On a heavy robot, the crank turns on the shoulder axis and pulls the link that holds up the forearm. Datum: shoulder axis; x rearward, y toward the drive, z up.
- Drive: face at y 215, pilot Ø180, twenty M16 on Ø252; 24 kN m peak.
- Arm pivot: Ø110 pin, its Ø176 flange on y 191, eight M10 on Ø156. The arm's leg ends at y 90.
- Link: Ø70 pin at x 450, z −155, with a Ø140 cap; eye Ø150 × 80 centred on y −40; pull 90 kN at rest at full reach, about 155 kN at the drive's peak.
- Gas spring: Ø50 pin at x −42, z −145; eye Ø92 × 42 on y 85, floating 5 mm each way; 30 kN.
- Two 54 kg weights on faces at y ±120, near x 975, with M20 screws.
- Stops: M10 buffer at (447, 98, 34); fixed Ø46 buffer at radius 234, y 205.
- 150 a year.

Five interfaces in different planes, joined by stiff curved walls, suit one sand casting in ductile iron. Its bores are finished afterwards, with the drive's pilot and the pivot's bore honed from the same side.

A Ø380 bell takes the drive and, deeper inside, the pivot pin. The link pulls 255 mm inboard of the drive's face, so the beam between them is twisted as well as bent. I make it a hollow box, and lead it past the arm's leg before it crosses to the link.

The link sits in a fork with an 86 mm slot, 3 mm clear on each side. A web 83 mm behind the pin ties the two ears together, so both carry. Sharing 155 kN at the drive's peak, the thinner ear, 27 mm under the cap, sees 41 MPa on its bore. The spring's clevis has a 52 mm gap for the eye's float. The tail runs on to the weights' two machined faces.

The part in build123d (millimetres):

```python
"""Crank."""

import math
from collections import namedtuple
from functools import cache
from build123d import *

LEVER_X, LEVER_Z = 450, -155  # short side of the parallelogram, the same at both ends of the link
STOCK = 3
DRAFT = 1.3
CORED_PIN = 38
SLIP = 0.04
PITCHES = {3: 0.5, 4: 0.7, 5: 0.8, 6: 1, 8: 1.25, 10: 1.5, 12: 1.75, 16: 2, 20: 2.5}
CLEARANCE = {3: 3.4, 4: 4.5, 5: 5.5, 6: 6.6, 8: 9, 10: 11, 12: 13.5, 16: 17.5, 20: 22}
SINKS = {3: 6.5, 4: 8, 5: 10, 6: 11, 8: 15, 10: 18, 12: 20, 16: 26, 20: 33}
DOWEL_D = 8
DOWEL_LENGTH = 20
DOWEL_ROOM = 8.5  # the hole for such a dowel's free end, where the pilot alone must centre the reducer
PLUG = (10, 1, 8)
TOOLING_HOLE = 9  # the castings are screwed to the machine's table through these
Balancer = namedtuple("Balancer", "host pivot eye y barrel rod shut open kilonewtons kg")
BALANCERS = {
    2: Balancer("lower arm", (-220, 470), (-50, 132), -76, 112, 70, 485, 690, 77, (16, 11, 2)),  # between the arm's legs
    3: Balancer("crank", (45, 530), (-42, -145), 85, 94, 48, 484, 675, 30, (14, 5.5, 2)),
}
ARM_SPRING, CRANK_SPRING = BALANCERS.values()
EYE_FLOAT = 5
BALANCER_PIN = 50
EYE_WIDTH = 42
EYE_HEAD = 78
EYE_HEAD_T = 8
HUB_Y = 215
ARM_FAR = 90
FORK_OUT = 246
ARM_BOSS_R = 90
STUB_BODY = 110
STUB_SCREWS = 78
LEG_BOSS = 145
LINK_EYE = 75
LEVER_R, LINK_SLOT, LINK_FORK = 82, (-83, 3), (-120, 36)
LINK_CAP, LINK_CAP_T, LINK_SHANK, LINK_SCREWS = 140, 10, 70, 61
BELL = [(190, 228), (190, 203), (128, 140), (112, 95)]  # radius, y
TAIL_END = 1060
TAIL_Y = 120
ROOT_R = 218
TILT_R = 116
X = Vector(1, 0, 0)
Y = Vector(0, 1, 0)
Z = Vector(0, 0, 1)
TUBE_D = {1: 110, 4: 70}
TUBE_SPIGOT = 106
Bolts = namedtuple("Bolts", "size count r angles", defaults=[()])
Reducer = namedtuple("Reducer", "r length pilot bore case drive outer inner ratio kg")
GROUPED = tuple(turn + a for turn in (0, 180) for a in (12, 63, 81, 99, 117, 168))  # another drive's screws, in four groups
OPEN_RING = tuple(15 * k - 127.5 for k in range(18))  # another drive's screws, with a gap in their ring
REDUCERS = {
    1: Reducer(205, 128, 240, TUBE_SPIGOT + SLIP, [(258, 6, 113), (220, 113, 123)], (95, 48, 132), Bolts(16, 20, 240), Bolts(16, 16, 170), 54, (68, 100, 12)),
    2: Reducer(150, 162, 180, 0, [(168, 15, 75), (197.5, 75, 144), (160, 144, 162)], (26, 90, 213), Bolts(12, 32, 187), Bolts(16, 20, 126), 252, (34, 82, 2)),
    4: Reducer(165, 110, 224, TUBE_D[4] + 1, [(ROOT_R, 7, 85), (178, 85, 95), (170, 95, 116)], (62, -60, 116), Bolts(12, 16, 200), Bolts(16, 12, 140, GROUPED), 55, (32, 52, 5)),
    5: Reducer(104, 103, 80, 0, [(131, 4, 106)], (36, 62, 110), Bolts(10, 18, 120, OPEN_RING), Bolts(12, 16, 75), 96, (15.5, 23, 1.2)),
    6: Reducer(76, 82, 50, 0, [(TILT_R - 1, -9, 15), (TILT_R - 6, 15, 23), (95, 23, 82)], (36, 50, 91), Bolts(8, 20, 103.5), Bolts(12, 12, 51), 31, (9, 10, 1)),
}


def unit(angle):
    return Vector(math.cos(math.radians(angle)), math.sin(math.radians(angle)))


def on(at, up):
    """The plane at a point whose z is up."""
    return Plane(at, x_dir=Y if abs(up.X) > 0.5 else X, z_dir=up)


def across(axis, level):
    """The sketch plane across an axis: (y, z) across X, (x, z) across Y, (x, y) across Z."""
    return {"X": Plane.YZ.offset(level), "Y": Plane.XZ.offset(-level), "Z": Plane.XY.offset(level)}[axis]


def ring(at, up, bolts, skip=()):
    """Points at the ring's angles, or evenly spaced with the first half a pitch from the plane's x."""
    angles = bolts.angles or [(k + 0.5) * 360 / bolts.count for k in range(bolts.count)]
    return [on(at, up).from_local_coords(unit(a) * bolts.r) for k, a in enumerate(angles) if k not in skip]


def corners(points):
    """A polygon's corners (x, y, radius) as the circles that round them; a hollow corner's radius is negative."""
    if sum(a[0] * b[1] - b[0] * a[1] for a, b in zip(points, points[1:] + points[:1])) < 0:
        points = points[::-1]
    circles = []
    for before, here, after in zip(points[-1:] + points[:-1], points, points[1:] + points[:1]):
        p = Vector(here[:2])
        come, go = (p - Vector(before[:2])).normalized(), (Vector(after[:2]) - p).normalized()
        r = math.copysign(here[2], come.cross(go).Z)
        centre = p + Z.cross(come + go) * (r / (1 + come.dot(go)))
        circles.append((centre.X, centre.Y, r))
    return circles


def oblong(x0, x1, y0, y1, r):
    return corners([(x0, y0, r), (x1, y0, r), (x1, y1, r), (x0, y1, r)])


def belt(circles, inset=0):
    """The outline that runs anticlockwise round circles (x, y, radius), moved in by inset."""
    wheels = [(Vector(x, y), r - inset) for x, y, r in circles]
    if len(wheels) == 1:
        return Wire.make_circle(wheels[0][1], Plane(wheels[0][0]))
    pairs = list(zip(wheels, wheels[1:] + wheels[:1]))
    normals = [math.degrees(math.atan2((b - a).Y, (b - a).X) + math.asin((r - s) / (b - a).length)) - 90 for (a, r), (b, s) in pairs]
    edges = []
    for ((a, r), (b, s)), come, go in zip(pairs, normals[-1:] + normals[:-1], normals):
        turn = (go - come) % 360 if r > 0 else -((come - go) % 360)
        edges.append(Edge.make_three_point_arc(a + unit(come) * r, a + unit(come + turn / 2) * r, a + unit(go) * r))
        edges.append(Edge.make_line(a + unit(go) * r, b + unit(go) * s))
    return Wire(edges)


def slab(circles, axis, root, tip, edge=0, draft=DRAFT, inset=0, both=False):
    """An outline drawn along an axis. It has its size at the tip, whose edge is rounded, and widens by the draft toward the root."""
    grow = abs(tip - root) * math.tan(math.radians(draft))
    ends = [across(axis, root) * belt(circles, inset - grow), across(axis, tip) * belt(circles, inset)]
    solid = Solid.make_loft(ends, ruled=True) if draft else Solid.extrude(Face(ends[0]), ends[1].center() - ends[0].center())
    rims = [e for e in solid.edges() for v in ([root, tip] if both else [tip]) if all(abs(getattr(e @ t, axis) - v) < 1e-4 for t in (0, 0.5, 1))]
    return solid.fillet(edge, rims) if edge else solid


def prism(circles, axis, start, end, edge=0, inset=0):
    return slab(circles, axis, start, end, edge, 0, inset, both=True)


def parted(circles, axis, start, parting, end, edge=0):
    """A slab that is drafted both ways from the mould's parting."""
    reach = max(parting - start, end - parting)
    halves = [slab(circles, axis, parting, v, edge, inset=(abs(v - parting) - reach) * math.tan(math.radians(DRAFT))) for v in (start, end)]
    return halves[0].fuse(halves[1])


def rod(at, up, d, length, tip=None):
    return Solid.make_cylinder(d / 2, length, on(at, up)) if tip is None else Solid.make_cone(d / 2, tip / 2, length, on(at, up))


def spun(profile, at=(0, 0, 0), up=Z):
    """A solid of revolution from corners (radius, height) or (radius, height, fillet)."""
    face = Face(Wire.make_polygon([(p[0], 0, p[1]) for p in profile]))
    for r, z, fillet_r in (p for p in profile if len(p) > 2):
        face = face.fillet_2d(fillet_r, [face.vertices().sort_by_distance((r, 0, z))[0]])
    return on(at, up) * Solid.revolve(face, 360, Axis.Z)


def annulus(bore, outer, z0, z1):
    return [(bore / 2, z0), (outer / 2, z0), (outer / 2, z1), (bore / 2, z1)]


Seat = namedtuple("Seat", "at up d depth lead honed", defaults=[1, False])  # a bore with a flat floor and a lead-in
Facing = namedtuple("Facing", "at up d inner", defaults=[0])  # a round face, cleared of its stock
Flat = namedtuple("Flat", "at up length width")  # an oblong face, cleared of its stock
Notches = namedtuple("Notches", "at up bolts width depth length", defaults=[30])  # slots from a ring of holes out through the rim
Groove = namedtuple("Groove", "at up d width depth")  # in a face, for an O-ring or a winding
Neck = namedtuple("Neck", "z d width depth")  # a groove round a pin of that diameter, for a set screw's tip
Holes = namedtuple("Holes", "spots up d depth kind thread pitch lead", defaults=["drill", 0, 0, 0])


def tapped(spots, up, size, thread, depth=None, pitch=None):
    pitch = pitch or PITCHES[size]
    return Holes(spots, up, size, depth or thread + 3 * pitch, "tap", thread, pitch)


def cleared(spots, up, size, depth):
    return Holes(spots, up, CLEARANCE[size], depth)


def sunk(spots, up, size, depth):
    return Holes(spots, up, SINKS[size], depth, "flat")


def doweled(at, up):
    return Holes([at], up, DOWEL_D, DOWEL_LENGTH / 2 + 2, "ream")


def clocked(at, up):
    """Room for a dowel that lines up a ring of screws, and leaves the centring to a pilot."""
    return doweled(at, up)._replace(d=DOWEL_ROOM, kind="drill")


def plugged(spots, up, depth):
    """A grease way that a plug closes."""
    return tapped(spots, up, PLUG[0], PLUG[2] + 6, depth, PLUG[1])


def marked(at, up):
    """The drilled dot of a zero mark."""
    return Holes([at], up, 4, 2)


def tap_drill(holes):
    return math.ceil(round((holes.d - holes.pitch) * 10, 3) - 0.5) / 10


def chips(cut):
    """What a machined feature takes away."""
    if isinstance(cut, Facing):
        return [spun([(cut.inner / 2, 0), (cut.d / 2, 0), (cut.d / 2, 2 * STOCK), (cut.inner / 2, 2 * STOCK)], cut.at, cut.up)]
    if isinstance(cut, Flat):
        return [on(cut.at, cut.up) * prism(oblong(-cut.length / 2, cut.length / 2, -cut.width / 2, cut.width / 2, 10), "Z", 0, 2 * STOCK)]
    if isinstance(cut, Seat):
        r = cut.d / 2
        mouth = [(r, -cut.lead), (r + cut.lead, 0)] if cut.lead else [(r, 0)]
        return [spun([(0, -cut.depth), (r, -cut.depth), *mouth, (0, 0)], cut.at, cut.up)]
    if isinstance(cut, Groove):
        return [spun(annulus(cut.d - cut.width, cut.d + cut.width, -cut.depth, 0), cut.at, cut.up)]
    if isinstance(cut, Neck):
        return [spun(annulus(cut.d - 2 * cut.depth, cut.d + 2, cut.z - cut.width / 2, cut.z + cut.width / 2))]
    if isinstance(cut, Notches):
        slot = prism([(cut.bolts.r, 0, cut.width / 2), (cut.bolts.r + cut.length, 0, cut.width / 2)], "Z", -cut.depth, STOCK)
        return [on(cut.at, cut.up) * Rot(0, 0, (k + 0.5) * 360 / cut.bolts.count) * slot for k in range(cut.bolts.count)]
    r = cut.d / 2
    core = tap_drill(cut) / 2 if cut.kind == "tap" else r
    point = 0 if cut.kind == "flat" else core * math.tan(math.radians(31))
    step = [(core, -cut.thread), (r, -cut.thread)] if cut.kind == "tap" else []
    mouth = [(r, -cut.lead), (r + cut.lead + STOCK, STOCK)] if cut.lead else [(r, STOCK)]
    hole = spun([(0, -cut.depth - point), (core, -cut.depth), *step, *mouth, (0, STOCK)])
    return [on(spot, cut.up) * hole for spot in cut.spots]


def machine(cuts):
    """Takes the features off the piece that is being built."""
    for cut in cuts:
        add(chips(cut), mode=Mode.SUBTRACT, clean=False)


def cored(seat, through=False):
    """The hole that a casting has where a seat will be."""
    return rod(Vector(seat.at) + seat.up * 2 * STOCK, -seat.up, seat.d - 2 * STOCK, seat.depth + (3 if through else 1) * STOCK)


def casting(outside, room, cuts):
    """A cored casting with its machined features."""
    with BuildPart() as piece:
        add(outside)
        if room:
            add(room, mode=Mode.SUBTRACT)
        for features in cuts.values():
            machine(features)
    return piece.part


BUFFER_H = 20
EAR_GAP = EYE_WIDTH / 2 + EYE_FLOAT
STUB_BOLTS = Bolts(10, 8, STUB_SCREWS)


def stub_seat(at, up):
    """Threads for a stub pin's flange; at is the floor of its recess."""
    return tapped(ring(at, up, STUB_BOLTS), up, 10, 22)


EYE_AT = Vector(CRANK_SPRING.eye[0], 0, CRANK_SPRING.eye[1])
LEVER_AT = Vector(LEVER_X, 0, LEVER_Z)
CLEVIS = (22, CRANK_SPRING.y - EAR_GAP, CRANK_SPRING.y + EAR_GAP, 160)  # faces of the two ears; the far one runs on into the bell, so the last value is not used
BEAM_Y, STOP_LUG_ANGLE = 210, 37
ZERO_TAB = BELL[0][0] + 7
BEAM, CROSSING = [(0, 6, 92), (480, -38, 41)], [(300, -46, 33), (720, -44, 35), (420, -34, 45)]  # they carry 90 kN from the link at rest at full reach, and about 155 at the drive's peak
TAIL_HOLLOW, FORK_WEB = (780, -292, -200), [(LEVER_X + LINK_EYE + 8, LEVER_Z, 8), (730, -44, 60)]  # a web under the link ties the fork's ears together, close behind the pin
FOLD = Rot(0, -18.5, 0)  # along the edge of the arm's far leg, where it meets a buffer half a degree past the folded limit
FOLD_AT, FOLD_BOSS = Vector(435, 98, -ARM_BOSS_R - BUFFER_H), (66, 110, 60)  # the buffer's seat; its boss's length at top and foot, and its height
FOLD_SEAT, FOLD_UP = (FOLD * Pos(FOLD_AT)).position, (FOLD * Pos(Z)).position
LEG_RELIEF, CROSSING_SLOPE, RELIEF_FLOOR = [(265, 90, 2), (420, 90, 2), (420, 119, 2)], 11.4, -70  # the beam gives way to that leg, down to the crossing
CRANK_STUB_Y = ARM_FAR + FORK_OUT - LEG_BOSS
LINK_BOLTS, EYE_BOLTS = Bolts(8, 8, LINK_SCREWS), Bolts(5, 4, 32)
NEAR_WEIGHT_BOLTS, FAR_WEIGHT_BOLTS = [(935, -45), (1034, 12)], [(916, 0), (1034, -55)]
BELL_PLUG_UP = Vector(unit(216).X, 0, unit(216).Y)
BELL_PLUG = BELL_PLUG_UP * 168 + Y * 199
CRANK_TOOLING = [(-92, BELL[0][1], 213), (250, BEAM_Y, 25), (660, 110, -45), (790, LINK_FORK[1], -20)]


def link_fork_cuts():
    """Cap recess, pin bore and threads of a fork that holds one end of the link."""
    near = LEVER_AT + Y * LINK_FORK[0]
    return {"near": [Seat(near - Y * 4, -Y, LINK_CAP + 8, LINK_CAP_T + 4, 0)],
            "holes": [Holes([near], -Y, LINK_SHANK, LINK_FORK[1] - LINK_FORK[0] + 2, "ream"), tapped(ring(near + Y * LINK_CAP_T, -Y, LINK_BOLTS), -Y, 8, 18)]}


FORK_CUTS = link_fork_cuts()
CRANK_CUTS = {
    "near": [*FORK_CUTS["near"], Flat((975, -TAIL_Y, -20), -Y, 190, 150), Seat(EYE_AT + Y * CLEVIS[0], -Y, EYE_HEAD + 1, EYE_HEAD_T, 0)],
    "far": [Seat((0, BELL[0][1], 0), Y, 2 * REDUCERS[2].r + 4, BELL[0][1] - HUB_Y), Seat((0, HUB_Y, 0), Y, REDUCERS[2].pilot, HUB_Y - CRANK_STUB_Y, honed=True),
            Seat((0, CRANK_STUB_Y, 0), Y, STUB_BODY, CRANK_STUB_Y - BELL[-1][1] + 2, honed=True), Flat((975, TAIL_Y, -20), Y, 190, 150),
            sunk([(x, TAIL_Y, z) for x, z in NEAR_WEIGHT_BOLTS], Y, 20, 110)],
    "holes": [*FORK_CUTS["holes"], tapped(ring((0, HUB_Y, 0), Y, REDUCERS[2].inner), Y, 16, 34), stub_seat((0, CRANK_STUB_Y, 0), Y),
              clocked((REDUCERS[2].inner.r, HUB_Y, 0), Y), marked((-ZERO_TAB, HUB_Y, 0), -X), Holes([BELL_PLUG + BELL_PLUG_UP * 24], BELL_PLUG_UP, 18, 21), plugged([BELL_PLUG], BELL_PLUG_UP, 84),
              Holes([EYE_AT + Y * CLEVIS[0]], -Y, BALANCER_PIN, 128, "ream"), tapped(ring(EYE_AT + Y * (CLEVIS[0] + EYE_HEAD_T), -Y, EYE_BOLTS), -Y, 5, 12),
              cleared([(x, TAIL_Y, z) for x, z in NEAR_WEIGHT_BOLTS], Y, 20, 2 * TAIL_Y + 4), tapped([(x, TAIL_Y, z) for x, z in FAR_WEIGHT_BOLTS], Y, 20, 44),
              tapped([FOLD_SEAT], FOLD_UP, 10, 18), Holes(CRANK_TOOLING, Y, TOOLING_HOLE, 120), Holes([(x, LINK_FORK[0], z) for x, _, z in CRANK_TOOLING[2:]], -Y, TOOLING_HOLE, 120)],
}


@cache
def crank_outside():
    near, far = LINK_FORK
    with BuildPart() as crank:
        add(spun([(0, BELL[0][1]), (*BELL[0], 4), (*BELL[1], 10), (*BELL[2], 90), BELL[3], (0, BELL[3][1])], up=Y))
        beam = slab(BEAM, "Y", BELL[-1][1] + 2, BEAM_Y, 12)  # beside the arm
        add(beam & prism(corners([(-200, 0, 5), (560, 0, 5), (560, 120, 5), (350, BEAM_Y + 4, 200), (-200, BEAM_Y + 4, 5)]), "Z", -200, 200))
        add(Rot(0, -CROSSING_SLOPE, 0) * prism(corners(LEG_RELIEF), "Z", RELIEF_FLOOR, 0), mode=Mode.SUBTRACT)
        (top, foot, height), level = FOLD_BOSS, FOLD_AT.Z - 1.1  # its draft rises to the buffer's seat
        boss = [(FOLD_AT.X + length / 2, z, 5) for length, z in ((top, level), (-top, level), (-foot, level - height), (foot, level - height))]
        add(FOLD * slab(corners(boss), "Y", far - 1, FOLD_AT.Y + 27, 3))  # stop of the folded parallelogram
        add(slab(CROSSING, "Y", far - 10, 110, 10))  # above the balancer
        add(prism(corners([(215, 110, 3), (215, 96, 3), (290, 88, 60), (300, 20, 3), (330, 20, 3), (330, 110, 3)]), "Z", -74, -24, 2))  # blend from beam to crossing
        add(slab([(300, -46, 32), (LEVER_X, LEVER_Z, LEVER_R - 4), (420, -34, 42)], "Y", far - 1, LINK_SLOT[1], 3))  # gusset down to the link's pin
        tail = [(LEVER_X, LEVER_Z, LEVER_R), TAIL_HOLLOW, (TAIL_END - 20, -66, 20), (TAIL_END - 20, 26, 20), (760, 198, -200), (380, -42, 40)]
        add(slab(tail, "Y", far, near, 6))
        add(parted(oblong(890, TAIL_END - 2, -82, 40, 16), "Y", -TAIL_Y - STOCK, far, TAIL_Y + STOCK, 4))  # seat of the weights
        ear = [(*CRANK_SPRING.eye, 56), (34, -106, 12), (0, 0, -ARM_BOSS_R - 5), (-78, -70, 6)]
        add(slab(ear, "Y", CLEVIS[2] + 4, CLEVIS[0], 4))
        add(slab([(*CRANK_SPRING.eye, 50), (-26, -58, 60)], "Y", BELL[1][1] + 6, CLEVIS[2], 4, draft=12) & rod((0, 0, 0), Y, 2 * BELL[0][0] + 16, 300))
        add(slab([(-96, 104, 13), (-108, 90, 13)], "Y", 190, 136, 2, draft=6))  # spare boss, left undrilled
        add(slab(oblong(-ZERO_TAB, 8 - BELL[0][0], -18, 18, 4), "Y", BELL[0][1] - 1, BELL[1][1] + 2, 2))  # tab for the zero mark
        add(Rot(0, -STOP_LUG_ANGLE, 0) * slab(corners([(25, 165, 8), (135, 105, 8), (80, 244, 12), (25, 256, 8)]), "Y", BELL[0][1], 196, 3))  # lug that meets the fixed buffer
    return crank.part


@cache
def crank_room():
    with BuildPart() as room:
        add(prism(corners([(200, -300, 10), (FORK_WEB[0][0], -300, 10), *FORK_WEB, (905, -44, 12), (905, 150, 10), (200, 150, 10)]), "Y", *LINK_SLOT))
        add([prism(oblong(960, 1006, -54, 12, 20), "Y", -TAIL_Y - 10, TAIL_Y + 10), rod(EYE_AT, Y, CORED_PIN, 148), spun([(0, 122), (90, 122, 8), (104, 160, 8), (0, 160)], up=Y)])  # cored out
        plan = corners([(-20, 128, 5), (340, 132, 100), (490, 92, 12), (490, 124, 12), (345, 168, 100), (-20, 164, 5)])
        add(prism([(60, -4, 52), (490, -36, 10)], "Y", 60, 200) & prism(plan, "Z", -100, 100))  # the beam is hollow
        add(prism([(425, -34, 13), (472, -36, 13)], "Y", 54, BEAM_Y, 6))  # its core stands in this window
        add(prism(corners([(-200, -86, 5), (-66, -86, 5), (-66, -70, 5), (70, -70, 12), (70, -300, 5), (-200, -300, 5)]), "Y", CLEVIS[1], CLEVIS[2]))
        add([cored(CRANK_CUTS["far"][0]), cored(CRANK_CUTS["far"][1]), cored(CRANK_CUTS["far"][2], through=True)])
    return room.part


@cache
def make_crank():
    return casting(crank_outside(), crank_room(), CRANK_CUTS)


result = make_crank()
```
